- Holds a hoverbike's flight computer, under 0.5 kg, below the seat.
- Datum: centre of the bolt pattern; x along the craft, y across, heights from the seat on which the part is clamped.
- Four M5 bolts at x = ±55, y = ±75 clamp it upward against 12 mm flanges under two rails.
- The computer hangs on four gel buffers, 15 mm across, with M4 threads on top, at x = ±68, y = ±40. Their screws go in from above.
- Power cables run lengthwise over the middle, their undersides 6 mm above the clamping seat.
- Load: three times the computer's weight, about 15 N, with propeller vibration.
- Dry hall; five needed a year.

Fifteen newtons is little, so stiffness and access decide the shape. A folded hat section of 1.5 mm 5052-H32 is stiff along its length, and laser and brake make five without tooling.

The brims take the M5 bolts at y = ±75, and are 176 mm across. The floor between them is 112 mm wide, enough for the buffers at y = ±40, and its underside lies 24 mm below the brims' top. The buffers' screw heads therefore sit in an open channel, well below the power cables, and a key reaches them before the hanger goes up.

At 160 mm long it leaves nearly 10 mm of sheet beyond the buffers' holes. Those are 4.5 mm and the bolts' holes 5.5 mm. The brims are folded first, while the brake can still reach them.

The model, in build123d:

```python
"""Computer hanger. A hat section under the seat rails; the computer hangs from its floor.

Here z = 0 is the floor's underside; the clamping seat, on top of the brims, is at z = 24.
"""

from build123d import *

SIDES = (-1, 1)
THIN = 1.5
CLEAR = {2.5: 2.7, 3: 3.4, 4: 4.5, 5: 5.5, 6: 6.6}  # clearance holes
SEAT_RAIL_Y = 75
SEAT_BOLT_X = (-335, -225)
COMPUTER_X = sum(SEAT_BOLT_X) / 2
HANGER_L, HANGER_FLOOR_W, HANGER_W, HANGER_H = 160, 112, 176, 24
DAMPER_X = 68
DAMPER_Y = 40


def corners(x, y):
    return [(a * x, b * y) for a in SIDES for b in SIDES]


def bent_strip(plane, thickness, *points, radius=None):
    """The sketch of a sheet's edge, folded square, from the corners of its middle line."""
    middle = [Vector(p) for p in points]
    lefts = [(b - a).normalized().rotate(Axis.Z, 90) * (thickness / 2) for a, b in zip(middle, middle[1:])]
    shifts = [lefts[0], *[a + b for a, b in zip(lefts, lefts[1:])], lefts[-1]]
    turns = [1 if a.cross(b).Z > 0 else -1 for a, b in zip(lefts, lefts[1:])]
    with BuildSketch(plane) as section:
        with BuildLine():
            for s in SIDES:
                FilletPolyline(*[p + shift * s for p, shift in zip(middle, shifts)], radius=[(radius or thickness) + thickness * (1 - s * turn) / 2 for turn in turns])
            for end in (0, -1):
                Line(middle[end] - shifts[end], middle[end] + shifts[end])
        make_face()
    return section.sketch


HANGER_BOLTS = [(x - COMPUTER_X, s * SEAT_RAIL_Y) for x in SEAT_BOLT_X for s in SIDES]
HANGER_HALF = (((HANGER_FLOOR_W - THIN) / 2, THIN / 2), ((HANGER_FLOOR_W - THIN) / 2, HANGER_H - THIN / 2), (HANGER_W / 2, HANGER_H - THIN / 2))
HANGER_FOLDS = [(s * y, z) for s in SIDES for y, z in HANGER_HALF[::s]]
DAMPERS = corners(DAMPER_X, DAMPER_Y)

with BuildPart() as hanger:
    extrude(bent_strip(Plane.YZ, THIN, *HANGER_FOLDS), HANGER_L / 2, both=True)
    with Locations(*HANGER_BOLTS):
        Hole(CLEAR[5] / 2)
    with Locations(*DAMPERS):
        Hole(CLEAR[4] / 2)

result = hanger.part
```
